Hidden inside a door's hollow steel edge, this part hangs the leaf on an upright 6 mm pin, which enters 18 or 26 mm; a 10 mm collar carries it. Datum: the pin's axis and the part's mid-height. The edge's inside faces lie 6.3 mm forward, 13.8 mm outboard and 26.3 mm back. The back wall, 1.2 mm thick, has M5 clearance holes 4.5 mm outboard, 9 mm up and down, and one 43 mm inboard at mid-height. The part enters through an 80 mm high notch, with 13 mm high slots for whatever reaches inboard. After 120° of opening the door must stop against a fixed flank. It stands at 47° from inboard toward the rear, 8 to 13.5 mm from the axis, and overlaps the part's lowest 5 mm. The stop takes 28 N m. The door can also hang upside down. 20,000 a year.

The 28 N m tries to twist the part off a thin wall. Two screws in one upright line could hardly resist that, so a tail reaches to the third hole. Over the 47.5 mm between them the couple is only 590 N.

Zinc die casting forms the post, wing, tail and screw bosses together; the socket and M5 threads are machined. The part is symmetrical about its mid-height, so one casting serves both hinges and both ways up.

The post is 47 mm high with a 5.5 mm radius, 0.8 mm clear of the front wall. Its 6.2 mm socket runs right through, with an 8 mm funnel at each end to find the pin. The stop wing reaches 13.5 mm from the axis, stands at 167° when the door is shut and is 6 mm thick at its tip.

The tail is 11 mm high and passes the 13 mm slot. Its boss and the two near the post are 11 mm deep for thread, and a 3 mm web ties them to the post.

CAD program (FreeCAD, mm):

```python
"""Door hinge."""

from math import asin, cos, degrees, radians, sin, sqrt, tan

import FreeCAD as App
import Part
from FreeCAD import Vector

DEPTH = 35
SHEET = 1.2
DRAFT, CAST_R, ROOT_R = 1, 0.4, 1.5
M5 = 5
HINGE_Y = 7.5
SWING = 120
KNUCKLE_R, KNUCKLE_H, SOCKET_D, FUNNEL_D = 5.5, 18, 6.2, 8
STOP_ANGLE = 47
STOP_TO = 13.5
WING_T = 6
POST_H, BLOCK_H, TAIL_H, BLOCK_T, BOSS_W, BOSS_H = 47, 34, 11, 3, 10.5, 11  # door half: it spans the stile, and loads it next to both corners
BLOCK_SCREW_X, BLOCK_SCREWS, TAIL_SCREW_X, BLOCK_BACK = -4.5, 18, 43, DEPTH - SHEET - HINGE_Y
COLLAR_T = 2
BLOCK_RISE = KNUCKLE_H / 2 + COLLAR_T + POST_H / 2
UP = Vector(0, 0, 1)


def both(value):
    return (-value, value)


def is_root(edge):
    """Whether an edge is an inside corner around the web, not the web's own free edge."""
    at = edge.CenterOfMass
    free = at.x > KNUCKLE_R and at.y < BLOCK_BACK - BOSS_H
    return abs(abs(at.z) - BLOCK_T / 2) < 0.01 and not free


def block_screws():
    """The door half's screws, across and up from its pin."""
    return [(BLOCK_SCREW_X, z) for z in both(BLOCK_SCREWS / 2)] + [(TAIL_SCREW_X, 0)]


def polar(radius, angle):
    return Vector(radius * cos(radians(angle)), radius * sin(radians(angle)), 0)


def line(start, end):
    return Part.LineSegment(start, end).toShape()


def polygon(*points):
    """A plan: its edges in order, counterclockwise."""
    points = [Vector(x, y, 0) for x, y in points]
    return [line(a, b) for a, b in zip(points, points[1:] + points[:1])]


def rounded(plan, radius, *corners):
    """A plan with the given corners between straight edges rounded."""
    plan = list(plan)
    for x, y in corners:
        corner = Vector(x, y, 0)
        i = min(range(len(plan)), key=lambda n: plan[n].firstVertex().Point.distanceToPoint(corner))
        start, end = plan[i - 1].firstVertex().Point, plan[i].lastVertex().Point
        back, ahead = (start - corner).normalize(), (end - corner).normalize()
        half = back.getAngle(ahead) / 2
        reach = radius / tan(half)
        first, last = corner + back * reach, corner + ahead * reach
        middle = corner + (back + ahead).normalize() * (radius / sin(half) - radius)
        plan[i - 1] = line(start, first)
        plan[i:i + 1] = [Part.Arc(first, middle, last).toShape(), line(last, end)]
    return plan


def top_edges(shape, height):
    return [e for e in shape.Edges if all(v.Z > height / 2 for v in e.Vertexes)]


def tapered(plan, height, taper):
    """A plan drawn up from z = 0, narrowing on all sides."""
    rise, inset = UP * height, height * tan(radians(taper))
    sides, starts, ends = [], [], []
    for before, after in zip(plan[-1:] + plan[:-1], plan):
        corner = after.firstVertex().Point
        n1 = UP.cross(before.tangentAt(before.LastParameter))
        n2 = UP.cross(after.tangentAt(after.FirstParameter))
        turn = n1.cross(n2).z
        if turn < -1e-6:
            # a sharp inside corner opens into a slice of a cone
            ridge = line(corner, corner + n1 * inset + rise)
            sides.append(ridge.revolve(corner, Vector(0, 0, -1), degrees(asin(-turn))))
        else:
            n1 = n2 = (n1 + n2) * (1 / (1 + n1.dot(n2)))
        ends.append(corner + n1 * inset + rise)
        starts.append(corner + n2 * inset + rise)
    ends = ends[1:] + ends[:1]

    for edge, start, end in zip(plan, starts, ends):
        a, b = edge.firstVertex().Point, edge.lastVertex().Point
        if isinstance(edge.Curve, Part.Circle):
            sweep = degrees(edge.LastParameter - edge.FirstParameter)
            sides.append(line(a, start).revolve(edge.Curve.Center, edge.Curve.Axis, sweep))
        else:
            sides.append(Part.Face(Part.makePolygon([a, b, end, start, a])))

    rim = [e for side in sides for e in top_edges(side, height)]
    bottom = Part.Face(Part.Wire(plan))
    top = Part.Face(Part.Wire(Part.sortEdges(rim)[0]))
    shell = Part.makeShell([bottom, top] + sides)
    shell.sewShape()
    solid = Part.makeSolid(shell)
    if solid.Volume < 0:
        solid.reverse()
    return solid


def drafted(plan, height, taper=DRAFT):
    """A plan drawn up and down from the parting at z = 0."""
    half = tapered(plan, height / 2, taper)
    return half.fuse(half.mirror(Vector(0, 0, 0), UP))


def boss_core():
    """The hollow between the block's screws, with as much again standing out behind the back."""
    x, y = (BOSS_W - 5) / 2, (BLOCK_SCREWS - BOSS_W) / 2
    corners = [(-x, -y), (x, -y), (x, y), (-x, y)]
    height = BOSS_H - BLOCK_T
    core = drafted(rounded(polygon(*corners), 1.5, *corners), 2 * height, 2 * DRAFT)
    core = core.makeFillet(CAST_R, top_edges(core, height))
    core.rotate(Vector(0, 0, 0), Vector(1, 0, 0), 90)
    core.translate(Vector(BLOCK_SCREW_X, BLOCK_BACK, 0))
    return core


def post_plan(lean):
    """The knuckle and its stop wing, and the x of the wing's tip."""
    angle = STOP_ANGLE + SWING

    def on_stop(radius):
        return polar(radius, angle) + polar(lean, angle - 90)

    tip = on_stop(STOP_TO)
    corner = tip - Vector(0, WING_T, 0)

    # the wing's back runs towards the knuckle's side and ends where it first meets the circle
    side = polar(KNUCKLE_R, angle + 90)
    run = corner - side
    foot = side + run * (-2 * side.dot(run) / run.dot(run))

    # the crotch is rounded between the knuckle and the stop face
    root_end = on_stop(sqrt((KNUCKLE_R + ROOT_R)**2 - (lean + ROOT_R)**2))
    centre = root_end + polar(ROOT_R, angle - 90)
    root_start = centre * (KNUCKLE_R / (KNUCKLE_R + ROOT_R))
    root_middle = centre + (root_start + root_end - centre * 2).normalize() * ROOT_R

    outline = [
        line(tip, corner),
        line(corner, foot),
        Part.Arc(foot, Vector(KNUCKLE_R, 0, 0), root_start).toShape(),
        Part.Arc(root_start, root_middle, root_end).toShape(),
        line(root_end, tip),
    ]
    return rounded(outline, ROOT_R, (corner.x, corner.y)), tip.x


def door_hinge_casting():
    """A post with the socket and the stop wing, on a bracket that reaches across the stile's rear wall."""
    side, front, seat = polar(STOP_TO, STOP_ANGLE + SWING).x, BLOCK_BACK - BOSS_H, BLOCK_BACK + 1
    lean = BLOCK_RISE * tan(radians(DRAFT))  # what both halves' draft takes from the stop faces
    post, tip_x = post_plan(lean)

    boss_x = BLOCK_SCREW_X + BOSS_W / 2
    block = polygon(
        (tip_x, 0), (side + BLOCK_T, 0), (side + BLOCK_T, front), (boss_x, front),
        (boss_x, seat), (side + BLOCK_T + 1, seat), (tip_x, BLOCK_BACK - BLOCK_T),
    )
    block = rounded(block, ROOT_R, (side + BLOCK_T, front), (boss_x, front))

    left, right = TAIL_SCREW_X - BOSS_W / 2, TAIL_SCREW_X + BOSS_W / 2
    tail = polygon(
        (0, BLOCK_BACK - BLOCK_T), (left, BLOCK_BACK - BLOCK_T), (left, front),
        (right, front), (right, seat), (0, seat),
    )
    tail = rounded(tail, 1, (left, front), (right, front))
    tail = rounded(tail, ROOT_R, (left, BLOCK_BACK - BLOCK_T))

    web = polygon(
        (side + 1, 0), (0, 1 - KNUCKLE_R), (TAIL_SCREW_X, BLOCK_BACK - BOSS_H / 2), (TAIL_SCREW_X, BLOCK_BACK - 1),
        (BLOCK_SCREW_X, BLOCK_BACK - 1), (side + 1, front),
    )

    behind = Part.makeBox(4 * DEPTH, DEPTH, 4 * DEPTH, Vector(-2 * DEPTH, BLOCK_BACK, -2 * DEPTH))
    casting = (
        drafted(post, POST_H)
        .fuse(drafted(block, BLOCK_H))
        .fuse(drafted(tail, TAIL_H))
        .fuse(drafted(web, BLOCK_T))
        .cut(behind)
        .removeSplitter()
    )
    return casting.makeFillet(2 * CAST_R, [e for e in casting.Edges if is_root(e)]).cut(boss_core())


def pin_socket():
    """The pin's bore, with a 90 degree funnel at both ends."""
    end, funnel = POST_H / 2, (FUNNEL_D - SOCKET_D) / 2
    profile = [
        (0, -end), (FUNNEL_D / 2, -end), (SOCKET_D / 2, funnel - end),
        (SOCKET_D / 2, end - funnel), (FUNNEL_D / 2, end), (0, end), (0, -end),
    ]
    face = Part.Face(Part.makePolygon([Vector(x, 0, z) for x, z in profile]))
    return face.revolve(Vector(0, 0, 0), UP, 360)


screw_holes = [
    Part.makeCylinder(M5 / 2, BOSS_H + 1, Vector(x, BLOCK_BACK, z), Vector(0, -1, 0))
    for x, z in block_screws()
]

result = door_hinge_casting().cut(pin_socket())
for hole in screw_holes:
    result = result.cut(hole)
Part.show(result)
```
